This part closes the back of a robot's base and carries its connections. Measure from the bottom centre of the rear face, x to the right and y up, in mm. The cast face is 128 (top) to 138 wide and 190 high, with an opening from x −51 to 51 and y 10 to 178, and M4 threads at x ±58, y 12, 94 and 176. A gasket lies between.

Outside sit a power socket at (31, 87), 21.6 barrel, M3 screws at ±15.5, and a signal socket at (31, 27), 17.6 barrel, screws at ±13.5. An M8×1 air union goes at (−28, 22), with a nut inside. Inside hang a circuit board on four spacers at (±37.5, 148 ± 15.5), a battery strap with M3 screws at (−43, 80) and (3, 80), and an M5 earth stud at (31, 117). Plugs are pushed and pulled by hand. IP54 applies, and 300 are needed yearly.

Everything mounts on one flat sheet, so the whole panel can be fitted out on the bench and then closed with six screws. I choose 3 mm 6061-T6. It gives the M3 screws six turns of thread without loose nuts behind, and weighs about 0.2 kg.

The sheet is 130 × 185 mm with 4 mm corners, which overlaps the opening all round for the gasket; at the top it stands about 1 mm past the cast face on each side. Laser cutting makes the outline and the large holes, 22 and 18 mm, just over the socket barrels. Their different sizes also keep the two sockets from being swapped. The M3 threads, the air union's M8×1 thread, the 4.2 mm spacer holes and the 5 mm stud hole are finished in a jig, because spacers and stud are pressed in. The plate is tumbled to break its edges, then painted. The threads and press holes are plugged for this, and a ring 12 mm across round the stud hole is masked on the inside, so that the earth lug's washer bears on bare metal. All M3 screws and the six M4 screws go in with thread lock, which also seals their threads, as the M3 ones run right through the sheet and the M4 ones through the cast wall.

CAD program (FreeCAD, mm):

```python
"""Connector plate."""

import FreeCAD as App
import Part
from FreeCAD import Vector

CLEAR = {2.5: 2.9, 3: 3.4, 4: 4.5, 5: 5.5, 6: 6.6, 8: 9, 10: 11}  # ISO 273


def both_sides(*points):
    return [(x, s * y) for x, y in points for s in (1, -1)]


def oblong(x0, x1, y0, y1, r, t):
    plate = Part.makeBox(x1 - x0, y1 - y0, t, Vector(x0, y0, 0))
    corners = [e for e in plate.Edges if abs(e.CenterOfMass.z - t / 2) < 1e-6]
    return plate.makeFillet(r, corners)


REAR_PLATE, REAR_PLATE_T = (-65, 65, 2, 187, 4), 3
REAR_SCREWS = [(x, z) for z in (12, 94, 176) for x in (-58, 58)]
SOCKETS, SHELLS = [(31, 87), (31, 27)], (28, 24)  # power and signal, whose plugs cannot be swapped
SOCKET_SCREWS = {shell: both_sides((-half, half), (half, half)) for shell in SHELLS for half in [shell / 2 + 1.5]}
PANEL_SCREWS = [(x + u, y + v) for (x, y), shell in zip(SOCKETS, SHELLS) for u, v in SOCKET_SCREWS[shell]]
STUD_AT = (31, 117)
AIR_INLET = (-28, 22)
BOARD_AT = (0, 148)
BOARD_HOLES = both_sides((-37.5, 15.5), (37.5, 15.5))
STANDOFF_D = 4.2
BATTERY_AT = (-20, 80)
BATTERY_SCREWS = [(-23, 0), (23, 0)]
AIR_PORT_D = 8


def bore(d, at):
    return [Part.makeCylinder(d / 2, REAR_PLATE_T + 2, Vector(x, y, -1)) for x, y in at]


def around(centres, points):
    return [(x + u, y + v) for x, y in centres for u, v in points]


plate = oblong(*REAR_PLATE, REAR_PLATE_T)
holes = bore(CLEAR[4], REAR_SCREWS)
for at, shell in zip(SOCKETS, SHELLS):
    holes += bore(shell - 6, [at])
holes += bore(5, [STUD_AT])
holes += bore(AIR_PORT_D, [AIR_INLET])
holes += bore(3, PANEL_SCREWS + around([BATTERY_AT], BATTERY_SCREWS))
holes += bore(STANDOFF_D, around([BOARD_AT], BOARD_HOLES))

result = plate.cut(holes)
Part.show(result)
```
